Between a fixed pivot on a robot and the swivel of its operator console runs a single link. It is swung by hand, and a person may lean on the console.

- Vertical pivots, 170 mm apart, each a 16 mm pin.
- Bushes: 18 mm outside, 17 mm long with a 1 mm flange of 24 mm. The flange faces down at the fixed pivot and up at the swivel.
- On the other side of each pivot, a 21.5 mm friction washer under a cap bears on the end of the bush and the metal round it.
- Each pivot needs a 6 × 28 mm stop pin on the flange side, standing out 14 mm, 16 mm from the pivot and 25° off the link's line. Both pins are on the left of that line, seen from above and looking from the fixed pivot to the swivel.
- Worst loads at the fixed pivot: 67 N m bending with 24 N m twist, or 38 N m with 46 N m.
- One per robot, 300 a year.

The eye round the bush decides this part. The link is a bar 25 mm wide and 20 mm high with round ends, and over most of its length 67 N m gives only 40 MPa. Beside the 18 mm bore, 7 mm of width is left, and 16 mm of full height. There the twist tilts the eye on its pin as the bending does, but square to it, so the two make √(67² + 24²) = 71 N m. The stress is 71,000 / (7 × 16² / 6) = 238 MPa. That is close to the yield of 6061, about 275 MPa. 7075-T6 yields near 500 MPa and keeps the arm slim.

Each bush enters 16 mm deep. A recess 22 mm wide and 4 mm deep on the far side brings the metal level with the bush's end, so the friction washer lies flat on both.

The two eyes are alike but face opposite ways, so the link is milled and bored from both sides. The stop pins get reamed 6 mm holes, 14.5 mm deep, so that half of each pin is held. The link is anodised.

The model, in CadQuery:

```python
"""Arm link."""

import math

import cadquery as cq

LEAD_IN = 0.4
LINK_L = 170
LINK_W = 25
LINK_H = 20
BUSH_OD = 18
BUSH_L = 17
BUSH_WALL = 1
CAP_D = 21.5
LINK_SINK_D, LINK_SINK = CAP_D + 0.5, BUSH_WALL + LINK_H - BUSH_L
STOP_PIN_D = 6
STOP_PIN_DEEP = 14
STOP_PIN_R = 16
STOP_PIN_TURN = 25


def drill(body, face, point, d, depth):
    return body.faces(face).workplane(origin=point).hole(d, depth)


def seat(body, face, point, d, depth, lead_in=LEAD_IN):
    """A reamed or bored H7 hole with a lead-in."""
    return (
        body.faces(face)
        .workplane(origin=point)
        .cskHole(d, d + 2 * lead_in, 90, depth)
    )


def stop_pins():
    """Where the two stop pins leave the link, and the face they leave by."""
    turn = math.radians(STOP_PIN_TURN)
    x, y = STOP_PIN_R * math.cos(turn), STOP_PIN_R * math.sin(turn)
    return {"arm": ((x, y, 0), "<Z"), "swivel": ((LINK_L - x, y, LINK_H), ">Z")}


link = (
    cq.Workplane("XY")
    .center(LINK_L / 2, 0)
    .slot2D(LINK_L + LINK_W, LINK_W)
    .extrude(LINK_H)
)
link = seat(link, "<Z", (0, 0, 0), BUSH_OD, LINK_H, BUSH_WALL)
link = drill(link, ">Z", (0, 0, LINK_H), LINK_SINK_D, LINK_SINK)
link = seat(link, ">Z", (LINK_L, 0, LINK_H), BUSH_OD, LINK_H, BUSH_WALL)
link = drill(link, "<Z", (LINK_L, 0, 0), LINK_SINK_D, LINK_SINK)
for point, face in stop_pins().values():
    link = seat(link, face, point, STOP_PIN_D, STOP_PIN_DEEP + 0.5)

result = link
```
